Three motor leads, each 2 mm thick and lying side by side at 2.05 mm pitch, run along the top of a quadcopter's arm right under the propeller. I need something that shields them and keeps them down.

The arm is flat on top and 12 mm wide, with no holes to spare. Measured inward from the motor axis, the spinning motor ends at 17.2 mm and a 3 mm high plate begins at 88 mm; the leads have to climb onto that plate. The owner must be able to take the cover off and put it back when he changes an arm. It sees propeller wash, grit and -10 to 40 C, but no real load. We need 6,000 a year.

The leads take up 6.1 x 2 mm, so the cover is a shallow channel with 7 mm of width inside at its base and 3.5 mm of height. It is injection moulded in PC with 0.9 mm walls, stiff enough not to flap in the wash.

The arm has no holes to spare and the cover must come off again, so double-sided tape holds it. For this the edges turn out into a foot 10.6 mm wide over all, which gives a 1.8 mm strip on each side and stays within the arm.

It is 60.5 mm long. Starting 20.5 mm from the motor axis, it clears the motor by 3.3 mm and stops 7 mm short of the plate, where the leads need room to rise. The upper edges are bevelled, and the ends lean by 3 degrees so that the mould shuts cleanly.

The model, in CadQuery:

```python
"""Front wire cover. x = 0 is its end near the motor, 20.5 mm from the motor axis, and -x points inward along the arm; z = 0 is the arm's top."""

import math
import cadquery as cq

SHUT_OFF = 3
FRONT = dict(lobe=88, cover=20.5)
COVER_H, COVER_W, COVER_TOP, COVER_T, COVER_FOOT = 4.4, 8.8, 5.8, 0.9, 10.6
COVER_BEFORE = 7


def tan(degrees):
    return math.tan(math.radians(degrees))


def both_sides(half):
    """An outline of the left side, and its mirror image."""
    return [*half, *[(-x, y) for x, y in reversed(half)]]


def cover_room():
    """Half the section of the way under a wire cover."""
    x, top = COVER_W / 2 - COVER_T, COVER_H - COVER_T
    return [(x, 0), (x - 0.1, top - 1.1), (COVER_TOP / 2 - 0.4, top)]


def cover_ends(length):
    lean = COVER_H * tan(SHUT_OFF)
    return (
        cq.Workplane("XZ")
        .polyline([(0, 0), (-lean, COVER_H), (lean - length, COVER_H), (-length, 0)])
        .close()
        .extrude(COVER_FOOT, both=True)
    )


length = FRONT["lobe"] - COVER_BEFORE - FRONT["cover"]

skin = [(COVER_FOOT / 2, 0), (COVER_FOOT / 2, COVER_T), (COVER_W / 2, COVER_T), (COVER_W / 2 - 0.1, COVER_H - 1.5), (COVER_TOP / 2, COVER_H)]
room = cq.Workplane("YZ").polyline(both_sides(cover_room())).close().extrude(-length)
cover = (
    cq.Workplane("YZ")
    .polyline(both_sides(skin))
    .close()
    .extrude(-length)
    .cut(room)
    .intersect(cover_ends(length))
)

result = cover
```
